Each filter capsule needs its type, lot number, limits and flow direction on the outside: 50,000 a year, at least 20 cm² of print.

The surface is a smooth polypropylene cylinder, 69.5 mm in diameter. Measured from the housing's joint, it is free of features from 12 to 95 mm. An operator should be able to read the text without walking around the pipework. Drips of photoresist and PGMEA get wiped off with a cloth, and the housing warms to 50 °C. The label never touches the liquid inside.

A strip 105 mm long and 24 mm high gives 25 cm². Wrapped on the 69.5 mm cylinder it covers 173°, just under half the circumference, so its ends do not run around to the back. Its height takes less than a third of the free cylinder.

The material is polyester film, 0.2 mm thick in all with its adhesive and a laminate that shields the print from solvent. It is thin enough to roll onto the curve. Polypropylene is hard to stick to, so the adhesive is a pressure-sensitive grade made for polyolefins.

The outline is a plain rectangle, cut from the web on a steel-rule die.

CAD program (build123d, mm):

```python
"""Label, drawn as it lies on the housing. z = 0 is its lower edge, 16 mm above the housing's joint."""

from math import degrees
from build123d import *

BODY_R = 34.75
LABEL_H = 24
LABEL_L, LABEL_T = 105, 0.2  # with its adhesive and solvent-proof laminate
LABEL_ARC = degrees(LABEL_L / (BODY_R + LABEL_T / 2))

with BuildPart() as label:
    with BuildSketch(Plane.XZ):
        with Locations((BODY_R, 0)):
            Rectangle(LABEL_T, LABEL_H, align=Align.MIN)
    revolve(revolution_arc=LABEL_ARC)

result = label.part
```
